- Plain bearing between a chain sprocket and its fixed axle.
- Datum: the axle's shoulder. A wall faces it 80 mm away, and the sprocket must not rub on that wall.
- The steel hub is 75 mm long, bored 36 H7. The axle is 29.93 mm in diameter.
- Grease arrives through a 3 mm hole in the axle, 40 mm from the datum, once a month.
- Load: up to 12 kN across the axle, 55 mm from the datum, with light thrust toward the wall.
- Motion: 442° to and fro about four times an hour, at 7 rpm.
- 480 a year.

Slow swinging under a high load, with grease once a month, suits tin bronze. Over a 30 mm bore and 79 mm of length, 12 kN makes about 5 MPa. The chain pulls 15 mm off the bush's middle, so the pressure rises to about 11 MPa at the collar's end, which tin bronze still bears at this slow speed.

The bush is turned from CuSn12. Its outside is 36.06 mm for a press fit in the hub. Pressing closes the bore by about as much, so this is turned to 30.06 mm and ends near 30, which leaves running play on the axle.

A collar of 48 × 4 mm stops the bush against the hub and runs on the wall, so that bronze takes the thrust instead of the steel hub. Hub and collar make 79 mm, with 0.5 mm of play at each end. A groove in the middle of the bore, 4 mm wide and 0.8 mm deep, meets the grease hole and carries grease all round. A 2 mm lead at the plain end starts it straight.

The part in build123d (millimetres):

```python
"""Sprocket bush, with its plain end on z = 0, 0.5 from the axle's shoulder. Its collar stops it in the hub and takes the thrust."""

from build123d import *

Z = Vector(0, 0, 1)
CUT = Mode.SUBTRACT
SHAFT_D = 30
AXLE_SHOULDER = 105
AXLE_X = 185
IDLER_BUSH_D, IDLER_COLLAR, IDLER_PLAY = 36, (48, 4), 0.5
IDLER_PRESS = 0.06
IDLER_L = AXLE_X - AXLE_SHOULDER - 2 * IDLER_PLAY
GREASE_GROOVE = (4, 0.8)


def boss(d, length, places=((0, 0, 0),), along=Z, mode=Mode.ADD):
    with Locations(*(Plane(origin=Vector(p), z_dir=along) for p in places)):
        Cylinder(d / 2, length, align=(Align.CENTER, Align.CENTER, Align.MIN), mode=mode)


def drill(d, depth, places=((0, 0, 0),), along=Z):
    boss(d, depth, places, along, CUT)


def turned(points, plane=Plane.XZ, mode=Mode.ADD):
    """Revolves (radius, height) points about the plane's upright axis."""
    with BuildSketch(plane) as section:
        Polygon(*points, align=None)
    revolve(section.sketch, Axis(plane.origin, plane.y_dir), mode=mode)


def bush_bore(bore, length):
    """Turned points of a chamfered bore, from z = length down to 0."""
    return [(bore / 2 + 0.5, length), (bore / 2, length - 0.5), (bore / 2, 0.5), (bore / 2 + 0.5, 0)]


r, collar, shoulder = (IDLER_BUSH_D + IDLER_PRESS) / 2, IDLER_COLLAR[0] / 2, IDLER_L - IDLER_COLLAR[1]
wide, deep = GREASE_GROOVE
with BuildPart() as p:
    turned([(r - 0.5, 0), (r, 2), (r, shoulder), (collar, shoulder), (collar, IDLER_L - 0.5), (collar - 0.5, IDLER_L), *bush_bore(SHAFT_D + IDLER_PRESS, IDLER_L)])
    drill(SHAFT_D + 2 * deep, wide, [(0, 0, (IDLER_L - wide) / 2)])

result = p.part
```
